Two mains circuit boards stand upright in front of an earthed steel wall inside a laboratory centrifuge. Liquid can drip through slots in the deck above. This part keeps it off the boards and insulates their backs.

Datum: the boards' back face is z = 0, z toward the front, y up, x across.
- Boards: x ±105, y -68 to 20 and y 29 to 73, 1.6 mm thick. Warm parts in front need free air. Behind the lower board, two screw heads stand out 2.4 mm.
- Steel wall at z -23.
- The lid's lock runs across between wall and boards: a 10 mm shaft at y 25, z -12, and a 6 mm rod at y 49, z -12. Cams turn on the shaft from x ±109.6 outward.
- Standoffs, 4.2 mm across, join wall and boards at (±90, -63), (±90, 15), (-20, -63), (±92, 34), (-4, 34) and (±92, 68). The boards go on last, with M3 screws.
- Drips fall from slots at x ±100 to ±130, z -16 to -5, in the deck's underside at y 100.
- No extra fasteners; must not feed a fire.
- 2,000 a year.

An insulating hood with spacers in one piece is a moulding, and next to mains it has to be PC-ABS of the V0 class. Walls are 2 mm.

The back wall lies at z -5 to -3, which leaves 3 mm of air behind the boards, 0.6 mm at the two screw heads, and 2 mm to the lock's shaft. It is about 216 mm wide, 3 mm past the boards on each side. The roof's underside passes 2 mm above the upper board's edge and reaches forward to z 22. It rises about 5° toward the front, so water runs to the rear and down behind the wall, away from the parts. The side walls taper to nothing at the foot, and the front stays open for cooling.

Six standoffs pass through 5.2 mm holes. At the four outer corners tubular posts surround the standoffs and fill the 23 mm from steel to board. When the boards are screwed on, they trap the shield, so it needs no screws of its own.

The part in FreeCAD (millimetres):

```python
"""Board shield. Roofs the mains boards and covers their backs; what drips through the deck's slots runs down behind it."""

from math import radians, sqrt, tan

import FreeCAD as App
import Part
from FreeCAD import Vector

SIDES = (-1, 1)
SHEET = 2
DRAFT = tan(radians(1))
BOARD_HALF, STANDOFF, SUPPLY_RISE = 105, 25, 51
CONVERTER_SCREWS = [(s * 90, y) for s in SIDES for y in (-63, 15)] + [(-20, -63)]
SUPPLY_SCREWS = [(s * 92, t * 17) for s in SIDES for t in SIDES] + [(-4, -17)]
BOARD_SCREWS = CONVERTER_SCREWS + [(x, y + SUPPLY_RISE) for x, y in SUPPLY_SCREWS]


def turned(*corners):
    """A body of revolution about Z from corners (r, z)."""
    points = [Vector(r, 0, z) for r, z in corners]
    face = Part.Face(Part.makePolygon(points + points[:1]))
    return face.revolve(Vector(0, 0, 0), Vector(0, 0, 1), 360)


SHIELD_BACK, SHIELD_T, SHIELD_FOOT, SHIELD_ROOF, SHIELD_EAVE = -5, 2, -70, 77, 22
SHIELD_POSTS = [(x, y) for x, y in BOARD_SCREWS if abs(x) > 80 and abs(y) > 60]


def shield_room(inset):
    back, foot = SHIELD_BACK + inset, SHIELD_FOOT - 30
    r = 2 * SHIELD_T - inset
    k = r * (1 - sqrt(0.5))
    wires = []
    for z in (back, SHIELD_EAVE + 1):
        half, roof = BOARD_HALF + 3 - inset + z * DRAFT, SHIELD_ROOF - inset + z * 5 * DRAFT
        a, b = Vector(-half, foot, z), Vector(half, foot, z)
        c, d = Vector(half, roof - r, z), Vector(half - r, roof, z)
        e, f = Vector(r - half, roof, z), Vector(-half, roof - r, z)
        wires.append(Part.Wire([
            Part.LineSegment(a, b).toShape(),
            Part.LineSegment(b, c).toShape(),
            Part.Arc(c, Vector(half - k, roof - k, z), d).toShape(),
            Part.LineSegment(d, e).toShape(),
            Part.Arc(e, Vector(k - half, roof - k, z), f).toShape(),
            Part.LineSegment(f, a).toShape(),
        ]))
    room = Part.makeLoft(wires, True, True)
    edges = [e for e in room.Edges
             if abs(e.CenterOfMass.z - back) < 0.01 and e.CenterOfMass.y > foot + 1]
    return room.makeFillet(1.5 * SHIELD_T - inset, edges)


def shield_side():
    x = BOARD_HALF + 40
    corners = [(SHIELD_FOOT, -60), (120, -60), (120, SHIELD_EAVE), (50, SHIELD_EAVE), (SHIELD_FOOT, SHIELD_BACK + SHIELD_T)]
    points = [Vector(-x, y, z) for y, z in corners]
    return Part.Face(Part.makePolygon(points + points[:1])).extrude(Vector(2 * x, 0, 0))


shield = shield_room(0).cut(shield_room(SHIELD_T)).common(shield_side())
for x, y in BOARD_SCREWS:
    shield = shield.cut(Part.makeCylinder(2.6, SHIELD_T + 2, Vector(x, y, SHIELD_BACK - 1)))

post = turned((2.2, SHEET - STANDOFF), (3.5, SHEET - STANDOFF), (3.85, SHIELD_BACK + SHIELD_T), (3.8, 0), (2.45, 0))
shield = shield.multiFuse([post.translated(Vector(x, y, 0)) for x, y in SHIELD_POSTS])

result = shield.removeSplitter()
Part.show(result)
```
